Please design the frame that holds a display behind a window in a robot's plastic hood. 200 a year.

The hood's wall is 3 mm thick and flat here, with an opening 212 × 142 mm, corners R25. No screw may show from outside. A clear 3 mm panel, 211 × 141 mm, sits flush in the opening and needs a seat behind its edge.

The display weighs 380 g. Its front block is 226 × 152 mm and 7 mm deep; behind that is a thin fixing plate with 3.2 mm holes on 244 × 120 mm. Shoppers will lean a hand on the panel: allow 100 N inward. On the hood's inside there is a flat area of 300 × 190 mm round the opening's centre.

With no visible screws, the frame is glued to the inside of the hood. At 200 a year its posts and ribs don't justify a mould, so it is sintered from PA12 powder.

The base is a 258 × 172 mm ring, 3 mm thick. Its opening is 204 × 134 mm, so 4 mm shows all round inside the hood's window as a seat to which the clear panel is glued, flush with the outside. A hand on the panel pulls the ring off the hood; the bond there is about 14,700 mm², so 100 N makes only 0.007 MPa on average.

Four 8 mm posts stand 10 mm above the glue face: 3 mm of ring plus the 7 mm display block. The fixing plate lands on them just as the block meets the ring. Blind 2.3 mm holes take thread-forming screws, 8.8 mm deep, so they don't break through to the front.

Two ribs, 4 mm wide and 14 mm high, run along the long sides clear of the display and keep the ring from flexing.

The part in CadQuery (millimetres):

```python
"""Bezel. Glued behind the hood's wall at z = 0; z points inward."""

import cadquery as cq


def grid(dx, dy, x=0, y=0):
    """The four corners of a hole pattern."""
    return [(x + i * dx / 2, y + j * dy / 2) for i in (-1, 1) for j in (-1, 1)]


WALL = 3
PANEL_W = 212
PANEL_H = 142
PANEL_R = 25
DISPLAY_W, DISPLAY_H, DISPLAY_T, DISPLAY_HOLES = 226, 152, 7, grid(244, 120)
LOW = (True, True, False)


window = (
    cq.Workplane("XY")
    .box(PANEL_W - 8, PANEL_H - 8, WALL, centered=LOW)
    .edges("|Z")
    .fillet(PANEL_R - 4)
)
bars = (
    cq.Workplane("XY")
    .pushPoints([(0, way * (DISPLAY_H / 2 + 5)) for way in (-1, 1)])
    .rect(DISPLAY_W + 20, 4)
    .extrude(WALL + DISPLAY_T + 4)
)
posts = (
    cq.Workplane("XY")
    .pushPoints(DISPLAY_HOLES)
    .circle(8 / 2)
    .extrude(WALL + DISPLAY_T)
)

bezel = (
    cq.Workplane("XY")
    .box(DISPLAY_W + 32, DISPLAY_H + 20, WALL, centered=LOW)
    .edges("|Z")
    .fillet(10)
    .cut(window)
    .union(bars)
    .union(posts)
    .copyWorkplane(cq.Workplane("XY", origin=(0, 0, WALL + DISPLAY_T)))
    .pushPoints(DISPLAY_HOLES)
    .hole(2.3, 8.8)
)

result = bezel
```
